Two steel jaws, 22 mm wide, swing in this housing on top of an air cylinder. The housing also holds the cylinder's gland in place: its 49.6 mm flange lies level with the joint face and pushes up with as much as 1,550 N, and its 20 mm hub stands 1.5 mm proud. From the joint face and cylinder axis, the jaws' pivots lie at ±54 mm, 15.5 mm up, each loaded with up to 2,200 N; the jaws reach down to 5 mm above the joint near the axis, and to 3.4 mm at 68 mm out. Each pin has a 14 mm head, 20 mm long, and a 10 mm journal, 55 mm in all, enters from the side away from the air ports and is held by an M6 × 8 set screw in a groove of its head, 6 mm wide and 22.5 mm off the jaws' mid-plane; a 26 mm spool rises on the axis to 27.7 mm, under a 28 × 52 × 2.5 mm cover with M3 screws 40 mm apart. Four M6 × 35 screws on 50 × 47 mm must reach 10.5 mm into the cylinder, two 5 mm dowels stand 6 mm proud at (14, −26.5) and (−14, 26.5), a nameplate needs two No. 2 drive screws 32 mm apart, and dry chips fall on it all; 500 a year.

The spool's top and the cover add up to 30.2 mm, so the housing is 31 mm high. Head bores 6.5 mm deep then put the M6 × 35 screws 10.5 mm into the cylinder.

It is milled from 6061-T6 and hard anodised, because the jaws rub on its cheeks. The slot is 22.08 mm wide, which guides them without shims. Its floor is 4.5 mm thick and steps down to 2.5 mm beyond 56 mm, where the open jaws' heels would otherwise strike. The gland presses on the underside with 1,550 / 1,210 = 1.3 MPa, which bends the floor across the slot with at most 6 × 1.3 × 22² / (8 × 4.5²) = 23 MPa, far below the alloy's yield point of 240 MPa.

Each pivot has a 14 mm hole through one cheek and a blind 10 mm seat, 12.5 mm deep, in the other. The flat floor stops the pin, and the seat bears 1,100 / (10 × 11) = 10 MPa. Both are machined in line from one side. A set screw thread enters each pin's hole from the top.

A 28 mm well gives the spool 1 mm of room all round, and the cover lies flush in its recess.

CAD program (FreeCAD, mm):

```python
"""Jaw housing."""

from math import radians, tan

import FreeCAD as App
import Part
from FreeCAD import Vector

EDGE = 0.4  # broken edge
LEAD = 0.5  # lead-in of holes and pilots
RUNNING = 0.05  # play of a sliding or piloted fit: off the shaft, or on the hole for a bought dowel
POINT = 140  # drill point
PITCH = {3: 0.5, 5: 0.8, 6: 1}  # ISO coarse threads
CLEAR = {3: 3.4, 5: 5.5, 6: 6.6}  # ISO 273 clearance holes
HEAD_BORE_D, HEAD_BORE_H = 11, 6.5  # counterbore for an ISO 4762 M6 head
PAST_TAP, PAST_REAMER = 2, 1.5  # the drill goes on by so many pitches, and by so many millimetres
DEPTH = 70  # as deep as the cylinder, whose ports' threads need the wall
BODY_M = 6
BODY_GRID = (50, 47)
BODY_DOWEL_D = 5
BODY_DOWELS = [(14, -26.5), (-14, 26.5)]
SLIP_DOWEL_DEPTH = 6.2
HOUSING_L, HOUSING_H = 137, 31
JAW_W, END_PLAY = 22, 0.08  # the jaws' ground flanks run greased between the cheeks, whose hard coat takes up 0.025 of the play
SLOT_W, FLOOR = JAW_W + END_PLAY, 4.5
STEP_X, STEP_FLOOR, STEP_R = 56, 2.5, 6.5  # the floor steps down under the heels of the open jaws
WELL_D = 28  # room for the spool
COVER_W, COVER_L, COVER_T, COVER_R, COVER_GAP = 28, 52, 2.5, 4, 0.25  # flush cover over the spool
COVER_M = 3
COVER_SCREW_SPAN = 40
COVER_THREAD = 6.5
PIVOT_X, PIVOT_Z = 54, HOUSING_H / 2
PIN_D = 10
PIN_HEAD_D = 14
PIN_SEAT_DEPTH = 12.5
SET_M = 6
SET_Y = 22.5
SET_THREAD = 11.5
FAR_CHEEK, NEAR_WALL = (DEPTH - SLOT_W) / 2, (DEPTH + SLOT_W) / 2  # both from the far side
PLATE_SPAN = 32
TACK_HOLE = 2.2
TACK_DEPTH = 5.5


def core(m):
    """Tap drill of a metric thread."""
    return m - PITCH[m]


def point(d):
    """Length of a drill's point."""
    return d / 2 / tan(radians(POINT / 2))


def reamer_drill(d):
    """The drill that goes before a reamer."""
    return round(d) - 0.2


def half_section(*corners):
    """Half the section of a round piece, through corners given as radius and height."""
    points = [Vector(r, 0, z) for r, z in dict.fromkeys(corners)]
    return Part.Face(Part.makePolygon(points + points[:1]))


def blind_hole(d, depth, drill_d, drill_depth, tip=None, lead=LEAD):
    """The room of a hole that runs down from z = 0: lead-in, finished length, and what the drill leaves beyond."""
    tip = point(drill_d) if tip is None else tip
    section = half_section((0, 0), (d / 2 + lead, 0), (d / 2, -lead), (d / 2, -depth), (drill_d / 2, -depth), (drill_d / 2, -drill_depth), (0, -drill_depth - tip))
    return section.revolve(Vector(0, 0, 0), Vector(0, 0, 1), 360)


def tapped(m, depth):
    return blind_hole(m, depth, core(m), depth + PAST_TAP * PITCH[m])


def reamed(d, depth):
    return blind_hole(d, depth, reamer_drill(d), depth + PAST_REAMER)


def underside(x, y):
    return App.Placement(Vector(x, y, 0), App.Rotation(Vector(1, 0, 0), 180))


def port_side(z, x=0):
    return App.Placement(Vector(x, -DEPTH / 2, z), App.Rotation(Vector(1, 0, 0), 90))


def far_side(z, x=0, sunk=0):
    return App.Placement(Vector(x, DEPTH / 2 - sunk, z), App.Rotation(Vector(1, 0, 0), -90))


def upright_edges(shape):
    return [e for e in shape.Edges if e.BoundBox.ZLength > EDGE]


def slot_room(z, height):
    """The jaws' slot, with a lead-in at each mouth."""
    end, side = HOUSING_L / 2, SLOT_W / 2
    half = [(-end, side + LEAD), (LEAD - end, side), (end - LEAD, side), (end, side + LEAD)]
    points = [Vector(x, y, z) for x, y in half] + [Vector(x, -y, z) for x, y in reversed(half)]
    return Part.Face(Part.makePolygon(points + points[:1])).extrude(Vector(0, 0, height))


def recess_room(z, gap):
    """Room for the cover, with a gap all round."""
    width, length = COVER_W + 2 * gap, COVER_L + 2 * gap
    room = Part.makeBox(width, length, COVER_T, Vector(-width / 2, -length / 2, z))
    return room.makeFillet(COVER_R + gap, upright_edges(room))


cover_thread, set_thread = tapped(COVER_M, COVER_THREAD), tapped(SET_M, SET_THREAD)
head_room = blind_hole(HEAD_BORE_D, HEAD_BORE_H, CLEAR[BODY_M], HOUSING_H + 1, lead=EDGE)
body_dowel = reamed(BODY_DOWEL_D + RUNNING, SLIP_DOWEL_DEPTH)
head_seat = reamed(PIN_HEAD_D, FAR_CHEEK + LEAD)
tip_seat = blind_hole(PIN_D, PIN_SEAT_DEPTH - LEAD, reamer_drill(PIN_D), PIN_SEAT_DEPTH, tip=0)
tack_hole = blind_hole(TACK_HOLE, TACK_DEPTH, TACK_HOLE, TACK_DEPTH, lead=EDGE)

housing = Part.makeBox(HOUSING_L, DEPTH, HOUSING_H, Vector(-HOUSING_L / 2, -DEPTH / 2, 0))
housing = housing.makeChamfer(EDGE, upright_edges(housing))
housing = housing.cut(slot_room(FLOOR, HOUSING_H))

steps = slot_room(STEP_FLOOR, FLOOR).cut(Part.makeBox(2 * STEP_X, DEPTH, HOUSING_H, Vector(-STEP_X, -DEPTH / 2, 0)))
inner = [e for e in upright_edges(steps) if abs(abs(e.CenterOfMass.x) - STEP_X) < 0.01]
housing = housing.cut(steps.makeFillet(STEP_R, inner)).removeSplitter()

rims = [e for e in housing.Edges if e.CenterOfMass.z < 0.001 or e.CenterOfMass.z > HOUSING_H - 0.001]
housing = housing.makeChamfer(EDGE, rims)

housing = housing.cut(Part.makeCylinder(WELL_D / 2, HOUSING_H))
housing = housing.cut(Part.makeCone(WELL_D / 2 + LEAD, WELL_D / 2, LEAD))

housing = housing.cut(recess_room(HOUSING_H - COVER_T, COVER_GAP))
# the flare of the recess's broken edge runs on past the top face
flare = recess_room(HOUSING_H - EDGE, COVER_GAP + 2 * EDGE)
flare = flare.makeChamfer(2 * EDGE, [e for e in flare.Edges if e.CenterOfMass.z < HOUSING_H - EDGE + 0.001])
housing = housing.cut(flare)

holes = []
for side in (-1, 1):
    holes.append(cover_thread.translated(Vector(0, side * COVER_SCREW_SPAN / 2, HOUSING_H - COVER_T)))
for x in (-BODY_GRID[0] / 2, BODY_GRID[0] / 2):
    for y in (-BODY_GRID[1] / 2, BODY_GRID[1] / 2):
        holes.append(head_room.translated(Vector(x, y, HOUSING_H)))
for x, y in BODY_DOWELS:
    holes.append(body_dowel.transformed(underside(x, y).toMatrix()))
for seat, sunk in ((head_seat, 0), (tip_seat, NEAR_WALL)):
    for x in (PIVOT_X, -PIVOT_X):
        holes.append(seat.transformed(far_side(PIVOT_Z, x, sunk).toMatrix()))
for x in (PIVOT_X, -PIVOT_X):
    holes.append(set_thread.translated(Vector(x, SET_Y, HOUSING_H)))
for x in (-PLATE_SPAN / 2, PLATE_SPAN / 2):
    holes.append(tack_hole.transformed(port_side(HOUSING_H / 2, x).toMatrix()))
for hole in holes:
    housing = housing.cut(hole)

result = housing.removeSplitter()
Part.show(result)
```
